At the open end of a feed roll, the screw that holds the roll on its motor shaft lies in a pocket 42 mm across and needs a cover against bark and resin. The screw's head ends 1.4 mm below the hub's flat face. That face has three M8 threads, 14 mm deep, on a 58 mm circle. From the face outward, the roll's end disc begins at 5.2 mm, and the cover has to go in and out through its 80 mm hole. The roll turns both ways at 160 rpm and shakes. Two rolls per head make 300 covers a year.

The cover carries no drive load, so a flat disc of 3.04 mm S355 is enough. It is laser-cut, tumbled and zinc-plated.

Its diameter is 78 mm, which leaves 1 mm all round in the 80 mm hole it must pass. It overlaps the 42 mm pocket by 18 mm on every side and lies flat on the hub, so chips are kept out without a separate seal. Once fitted it sits 2.2 mm behind the end disc.

It doesn't secure the roll. If the shaft's screw works loose, its head meets the cover after 1.4 mm, but the cover is screwed to the hub and moves outward with it, so the screw can go on turning out and the roll can come off the shaft. Only the wedge-lock washer under the screw's head guards against that. The cover also hides a loose screw, so it has to come off whenever the screw's tightness is checked. Three 9 mm holes take the M8 screws.

The model, in CadQuery:

```python
"""Roll cap."""

import math
import cadquery as cq


def polar(radius, angle, centre=(0, 0)):
    return (centre[0] + radius * math.cos(math.radians(angle)), centre[1] + radius * math.sin(math.radians(angle)))


T3 = 3.04
CLEAR = {3: 3.4, 4: 4.5, 5: 5.5, 6: 6.6, 8: 9, 10: 11, 12: 13.5}
ROLL_END_HOLE = 80
CAP_PCD = 58

CAP_SCREWS = [polar(CAP_PCD / 2, 20 + 120 * k) for k in range(3)]

result = (
    cq.Workplane("XY")
    .circle(ROLL_END_HOLE / 2 - 1)
    .pushPoints(CAP_SCREWS)
    .circle(CLEAR[8] / 2)
    .extrude(T3)
)
```
